We need the stator iron for a small three-phase motor that runs a pump rotor up to 48,000 rpm, so its field turns at 800 Hz. It sits in a 60 mm aluminium bore on a ledge, which is the datum; the bore ends 26.5 mm above. A duct for the wires, 22 mm wide, opens one side of the bore over its full height. The rotor's two-pole magnet stands from 2 mm below the datum to 22 mm above it, in a sleeve 22 mm in diameter, and gives an estimated 0.3 mWb. The rotor can shift sideways by 0.27 mm when it lands, and must not touch.

The winding has 30 turns a phase at 3 A, and its end turns need 5 mm beyond each face. Its heat leaves through the aluminium. Dry nitrogen flows up between rotor and iron. Iron losses should be low, since the motor runs round the clock. Yearly need: 600.

At 800 Hz solid iron would heat up with eddy currents, so the core is a stack of NO20 laminations, 0.2 mm thick. The bore is ground after stacking, and epoxy insulates the slots.

The stack is 20 mm high: centred on the magnet, with room for the upper end turns. The 23 mm bore leaves 0.5 mm round the sleeve, more than the 0.27 mm shift, and lets the nitrogen through.

Six teeth, 6 mm wide, suit three phases. A tooth takes about half the flux: 0.15 mWb / (6 x 20 mm²) = 1.25 T, short of saturation. The ring behind the slots is 12 mm deep and sees only 0.15 / (12 x 20) = 0.63 T, which keeps its losses low. It fills the bore but for 0.025 mm of bond, and meets aluminium round about seven eighths of its rim, all but the duct, so heat passes easily.

Each slot has 51 mm². Round wire fills about 40% of that with copper, so 30 conductors get 0.68 mm² each, or 4.4 A/mm². They go in through 2 mm openings.

CAD program (OpenSCAD, mm):

```openscad
// Motor core.

$fn = 180;

BOND = 0.025;
CORE_R = 30;
MOTOR_H = 20;
MOTOR_BORE = 11.5;
SLOTS = 6;
SLOT_R = [13, 18];
TOOTH = 6;

stock = 0;

module ring(inner, outer) {
    difference() {
        circle(outer);
        circle(inner);
    }
}

module motor_slots() {
    difference() {
        ring(SLOT_R[0], SLOT_R[1]);
        for (i = [0 : SLOTS - 1])
            rotate(i * 360 / SLOTS)
                translate([SLOT_R[0], 0])
                    square([SLOT_R[1], TOOTH], center = true);
    }
}

module core() {
    linear_extrude(MOTOR_H)
        difference() {
            ring(MOTOR_BORE - stock, CORE_R - BOND);
            motor_slots();
            for (i = [0 : SLOTS - 1])
                rotate((i + 0.5) * 360 / SLOTS)
                    translate([MOTOR_BORE + 1, 0])
                        square([4, 2], center = true);
        }
}

core();
```
